End cap of a pressure housing with motor electronics inside, for 6,000 m (600 bar). Needed: two a year.

- Datum: the tube's end face, on its axis.
- Tube: titanium, 160 outside, with a seal seat of 104 bore and 25 deep. Six M6 threads on a 132 circle, the first at 0°.
- Seals: two O-rings, 98 × 3.5.
- Five electrical sockets with face seals and 12 mm of thread: three M20 × 1.5 (hexagons 30 across flats, plugs 30 across) and two M12 × 1.5 (plugs 22 across). Plugs are turned by hand.
- The electronics' frame stands on two M6 posts on the inner face, at (±14, 12).
- Technicians must get the cap out on deck without prying at the seal.
- Always in seawater, in contact with the titanium tube.

Against a titanium tube in seawater the cap should be titanium too, so it is turned from grade 2 bar.

The sea presses on it with 60 N/mm² × 20,106 mm² = 1,206 kN. The flange passes that to the tube's end at about 110 MPa, so the six M6 screws only hold it on deck. Flange and spigot are 28 + 22 = 50 thick. As a plain disc over the 104 bore it bends to 1.24 × 60 × (52/50)² = 80 MPa. The socket holes raise this locally, which a pressure test must prove.

The spigot is 0.08 under the seat and has two ring grooves, one behind the other. The sockets sit on a 33 mm radius. The big plugs are then 10 mm apart, and 6.9 mm of metal remains between the holes and the grooves.

Two M8 threads in the flange take screws that jack the cap out. The post threads are blind, 12 deep, so they open no leak path.

CAD program (OpenSCAD, mm):

```openscad
// Power cap.

$fn = 180;
eps = 0.01;

M6_PITCH = 1;
M6_CLEAR = 6.6;
LEAD_IN = 1;
SPIGOT_PLAY = 0.08;  // comes off each cap
HOUSING_D = 160;
HOUSING_SEAT = 104;
CAP_T = 28;
SPIGOT_L = 22;
CAP_PCD = 132;
CAP_GROOVE_D = 98.2;
CAP_GROOVE_W = 4.8;
CAP_GROOVE_Z = [-7, -15.5];
// bulkhead threads, pitch 1.5
SIGNAL_D = 12;
POWER_D = 20;
SOCKET_TAP = 15;
POWER_R = 33;
CHASSIS_BOLTS = [[-14, 12], [14, 12]];
CHASSIS_TAP = 12;

JACK_D = 8;
JACK_HOLES = [30, 210];  // angles
POWER_SOCKETS = [  // angle, thread
    [15, POWER_D],    // plus
    [90, POWER_D],    // motor
    [165, POWER_D],   // minus
    [235, SIGNAL_D],  // motor link
    [305, SIGNAL_D],  // switch
];

module polar(radius, angle) {
    rotate([0, 0, angle]) translate([radius, 0, 0]) children();
}

// A blind hole with its point, down from z = 0.
module drill(d, depth) {
    rotate_extrude()
        polygon([[0, eps], [d / 2, eps], [d / 2, -depth], [0, -depth - 0.3 * d]]);
}

// A blind M6 hole, drilled three pitches deeper than its thread.
module tap_m6(depth) {
    translate([0, 0, -depth]) cylinder(d = 6, h = depth + eps);
    drill(6 - M6_PITCH, depth + 3 * M6_PITCH);
}

// A hole through the whole cap.
module through(d) {
    translate([0, 0, -SPIGOT_L - 1]) cylinder(d = d, h = SPIGOT_L + CAP_T + 2);
}

// The turned cap: flange, spigot, lead-in chamfers and seal grooves.
module blank() {
    flange_r = HOUSING_D / 2;
    spigot_r = (HOUSING_SEAT - SPIGOT_PLAY) / 2;
    rotate_extrude()
        difference() {
            polygon([
                [0, -SPIGOT_L],
                [spigot_r - LEAD_IN, -SPIGOT_L],
                [spigot_r, -SPIGOT_L + LEAD_IN],
                [spigot_r, 0],
                [flange_r, 0],
                [flange_r, CAP_T - LEAD_IN],
                [flange_r - LEAD_IN, CAP_T],
                [0, CAP_T],
            ]);
            for (z = CAP_GROOVE_Z)
                translate([CAP_GROOVE_D / 2, z - CAP_GROOVE_W / 2])
                    square([flange_r - CAP_GROOVE_D / 2, CAP_GROOVE_W]);
        }
}

difference() {
    blank();
    for (k = [0:5])
        polar(CAP_PCD / 2, 60 * k) through(M6_CLEAR);
    for (angle = JACK_HOLES)
        polar(CAP_PCD / 2, angle) through(JACK_D);
    for (socket = POWER_SOCKETS)
        polar(POWER_R, socket[0]) {
            through(socket[1] - 1.5);
            translate([0, 0, CAP_T - SOCKET_TAP])
                cylinder(d = socket[1], h = SOCKET_TAP + eps);
        }
    for (at = CHASSIS_BOLTS)
        translate([at[0], at[1], -SPIGOT_L])
            rotate([180, 0, 0]) tap_m6(CHASSIS_TAP);
}
```
